Behind the rod shoulder of each air piston, a spacer fills the 4.7 mm to the piston's face and is clamped there on a plain 4 mm stud. In one of the two cylinders it also carries a brittle ring magnet, 11 mm outside, 7 mm inside and 3 mm thick, lying against the piston, which switches outside the 12 mm bore must sense. Its front face backs a rubber ring of 9 mm, and the rod's shoulder, 6 mm across, takes 79 N of thrust. The yearly need is 12,000.

The material mustn't draw the field away from the switches, so steel is out, and I turn the spacer from 6061 aluminium.

It is a flange with a hub. The hub is 6.8 mm across, to centre the magnet's 7 mm hole, and 3.2 mm long against the magnet's 3 mm. The clamping force therefore runs through aluminium, and the magnet sits loose by 0.2 mm instead of being crushed.

The flange is 1.5 mm thick and 11.7 mm across. It covers the rubber ring and the magnet, and stays 0.15 mm clear of the bore all round. A 4.1 mm bore slips over the stud. The smallest bearing face is against the rod's shoulder, about 12 mm² after the hole's lead-in, so 79 N adds under 7 MPa to the clamping. Both cylinders use the same spacer, with or without a magnet.

The part in FreeCAD (millimetres):

```python
"""Magnet spacer."""

import FreeCAD as App
import Part
from FreeCAD import Vector

lead_in = 0.3
edge_break = 0.2
spacer_d, spacer_t, hub_d, hub_l, spacer_bore = 11.7, 1.5, 6.8, 3.2, 4.1

spacer = Part.makeCylinder(spacer_d / 2, spacer_t)
spacer = spacer.fuse(Part.makeCylinder(hub_d / 2, spacer_t + hub_l)).removeSplitter()

# outer rims of the bottom and top faces
rims = [
    e
    for e in spacer.Edges
    if abs(e.CenterOfMass.z) < 1e-4 or abs(e.CenterOfMass.z - spacer_t - hub_l) < 1e-4
]
spacer = spacer.makeChamfer(lead_in, rims)

# through bore, eased at the bottom
spacer = spacer.cut(Part.makeCylinder(spacer_bore / 2, spacer_t + hub_l))
spacer = spacer.cut(Part.makeCone(spacer_bore / 2 + edge_break, spacer_bore / 2, edge_break))

result = spacer
Part.show(result)
```
